A fan-cooled motor lies in a closed room with air inlets on one side and outlets on the other. This part divides the room at the fan, so that hot air can't return. Datum: the motor's axis at the end of its fan cowl, with the belt newly fitted.

- Cowl: 258 mm across, its grille within 98 mm radius. The motor rises up to 30 mm as the belt stretches.
- Room: rear wall 143 mm behind the axis, front panel 180 mm ahead, floor 205 mm below. The roof is 381 mm above as far as 55 mm behind the axis, then falls 0.57 mm per mm toward the front.
- M8 fixings 22 mm beyond the cowl's end: rear wall, weld nuts 137 mm below and 193 mm above the axis; front panel, a clearance hole 193 mm above, for a screw from outside.
- Two 6 mm grease tubes cross 155 mm ahead, 32 and 57 mm below the axis.
- Air pressure only; 150 a year.

Only air pushes on it, so 1.5 mm S235 is enough: laser-cut, folded and powder-coated. Two 30 mm flanges make a shallow channel that stands stiffly and gives the screws a place at the rear wall and front panel. An M8 weld nut goes on the inside of the front flange before coating, since no hand reaches it once the panel is on.

The face stands 5 mm off the cowl, so it can't touch the motor. Its opening is 200 mm across, just larger than the grille. I centre it 15 mm above the axis; through the whole 30 mm of belt adjustment the fan is then never more than 15 mm off centre.

Top and bottom stay 3 mm clear of roof and floor, and the top edge slopes with the roof. These gaps leak a little air but let the sheet go in after the room is welded. An opening at the front edge passes both grease tubes.

CAD program (build123d, mm):

```python
"""Baffle.

x runs along the motor toward its shaft, y from the rear wall to the front panel, z up.
The brief's datum, the motor's axis at the cowl's end, lies at x = 192, y = 2095, z = 1137.
The hood is the room's roof; the motor's flange face lies level with the outer face of a cheek, the room's side plate.
"""

import math
from build123d import *

FRAME_T = 3
SKIN_T = 2
BEND_R = {1.5: 2, 2: 2.5, 3: 4, 4: 5, 6: 8, 8: 10, 10: 12}  # inside radius for each thickness
CLEAR = {5: 5.5, 6: 6.6, 8: 9, 10: 11, 12: 13.5, 14: 15.5, 16: 17.5, 24: 25}  # clearance holes
WEB_X = 700  # outer face of a side beam's web
CHEEK_X = WEB_X - FRAME_T  # outer face of a cheek
FRONT_Y = 2275
TOP_Z = 1518  # underside of the hood
RIDGE_Y = 2040
NOSE_Z = 1383  # the hood's front edge
NOSE_SLOPE = (TOP_Z - NOSE_Z) / (FRONT_Y - RIDGE_Y)
BULKHEAD_Y, SHELF_Z = 1950, 930
PANEL_Z = (350, 1380)


def centres(length, r1, r2, wrap1, wrap2):
    """The distance between two wheels under a closed belt or chain; wrap: its length once round each wheel."""
    span = length / 2
    for _ in range(20):
        slope = math.asin((r1 - r2) / span)
        span = (length - wrap1 * (0.5 + slope / math.pi) - wrap2 * (0.5 - slope / math.pi)) / 2 / math.cos(slope)
    return span


ROTOR_Y = 1950
ROTOR_Z = 640
MOTOR_Y = 2095
MOTOR = dict(flange=200, flange_t=20, spigot=130, bolts=165, shaft=38, end=80, key=10, body=258, long=505, brake=190, top=188, box=120, box_at=110, gland=154)
BIG_PULLEY, SMALL_PULLEY, BELT_L = 450, 118, 1982
BELT_SPAN = centres(BELT_L, BIG_PULLEY / 2, SMALL_PULLEY / 2, math.pi * BIG_PULLEY, math.pi * SMALL_PULLEY)
MOTOR_Z = ROTOR_Z + math.sqrt(BELT_SPAN**2 - (MOTOR_Y - ROTOR_Y) ** 2)
MOTOR_SLIDE = (-42, 30)  # down to change the belt, 40 between the centres as ISO 155 asks, and up as it stretches
BAFFLE_X, BAFFLE_T, BAFFLE_HOLE, BAFFLE_FLANGE, BAFFLE_GAP = CHEEK_X - MOTOR["long"] - 5, 1.5, 200, 30, 3  # its face stands 5 off the fan's cowl
BAFFLE_BOLT_X, BAFFLE_BOLTS_Z = BAFFLE_X - 17, (1000, 1330)
PANEL_Y = FRONT_Y + SKIN_T
GREASE_Z = (1030, 1055, 1080, 1105)
GREASE_Y = 2250
Z = Vector(0, 0, 1)


def side(x):
    """The plane at x, drawn in (y, z); it extrudes toward +x."""
    return Plane.YZ.offset(x)


def end(y):
    """The plane at y, drawn in (x, z); it extrudes toward -y."""
    return Plane.XZ.offset(-y)


def plan(z):
    """The plane at z, drawn in (x, y); it extrudes upward."""
    return Plane.XY.offset(z)


def outline(*corners):
    """A face through corners (u, v), or (u, v, radius) where the corner is round."""
    ends, edges = [], []
    for k, corner in enumerate(corners):
        at, before, after = (Vector(*c[:2]) for c in (corner, corners[k - 1], corners[(k + 1) % len(corners)]))
        if len(corner) == 2:
            ends.append((at, None, at))
            continue
        a, b = (before - at).normalized(), (after - at).normalized()
        half = math.radians(a.get_angle(b)) / 2
        leg = corner[2] / math.tan(half)
        ends.append((at + a * leg, at + (a + b).normalized() * (corner[2] / math.sin(half) - corner[2]), at + b * leg))
    for (first, middle, last), following in zip(ends, ends[1:] + ends[:1]):
        if middle is not None:
            edges.append(Edge.make_three_point_arc(first, middle, last))
        if (following[0] - last).length > 1e-6:
            edges.append(Edge.make_line(last, following[0]))
    return Face(Wire(edges))


def folded(corners, t):
    """The section of a folded sheet: corners lie on one face, and the metal lies to their left."""
    points = [Vector(*c) for c in corners]
    ways = [(b - a).normalized() for a, b in zip(points, points[1:])]
    near, far = [], []
    for at, a, b in zip(points, ways[:1] + ways, ways + ways[-1:]):
        across = at + Z.cross(a + b) * (t / (1 + a.dot(b)))
        turn = a.cross(b).Z
        radii = [(), ()] if abs(turn) < 1e-9 else [(BEND_R[t] + t * (turn > 0),), (BEND_R[t] + t * (turn < 0),)]
        near.append((at.X, at.Y, *radii[0]))
        far.append((across.X, across.Y, *radii[1]))
    return outline(*near, *far[::-1])


def holes(plane, d, points, depth=20):
    """Round holes at points of a plane, reaching depth to either side of it."""
    with Locations(plane), Locations(*points):
        Cylinder(d / 2, 2 * depth, mode=Mode.SUBTRACT)


def window(plane, u, v, depth=20, r=0):
    """A window over the spans u and v of a plane, reaching depth to either side of it."""
    corners = [(a, b, r) if r else (a, b) for a, b in ((u[0], v[0]), (u[1], v[0]), (u[1], v[1]), (u[0], v[1]))]
    extrude(plane * outline(*corners), amount=depth, both=True, mode=Mode.SUBTRACT)


def hood_z(y):
    return TOP_Z - max(y - RIDGE_Y, 0) * NOSE_SLOPE


rear, low, top = BULKHEAD_Y + SKIN_T, SHELF_Z + SKIN_T + BAFFLE_GAP, TOP_Z - BAFFLE_GAP
tip, nose, flat = BAFFLE_X - BAFFLE_FLANGE, FRONT_Y - 9, PANEL_Z[1] - 5
with BuildPart() as baffle:
    with BuildSketch(plan(low)):
        add(folded([(tip, rear), (BAFFLE_X, rear), (BAFFLE_X, FRONT_Y), (tip, FRONT_Y)], BAFFLE_T))
    extrude(amount=top - low)
    with BuildSketch(side(BAFFLE_X)):  # its top falls with the hood
        add(outline((RIDGE_Y, top), (nose, hood_z(nose) - BAFFLE_GAP), (nose, flat), (PANEL_Y, flat), (PANEL_Y, top)))
    extrude(amount=-BAFFLE_FLANGE, mode=Mode.SUBTRACT)
    window(side(BAFFLE_X), (GREASE_Y - 12, PANEL_Y + 10), (GREASE_Z[2] - 12, GREASE_Z[3] + 12), 2 * BAFFLE_FLANGE, 6)  # for two grease tubes
    holes(side(BAFFLE_X), BAFFLE_HOLE, [(MOTOR_Y, MOTOR_Z + MOTOR_SLIDE[1] / 2)])
    holes(end(rear), CLEAR[8], [(BAFFLE_BOLT_X, z) for z in BAFFLE_BOLTS_Z])
    holes(end(FRONT_Y), CLEAR[8], [(BAFFLE_BOLT_X, BAFFLE_BOLTS_Z[1])])

result = baffle.part
```
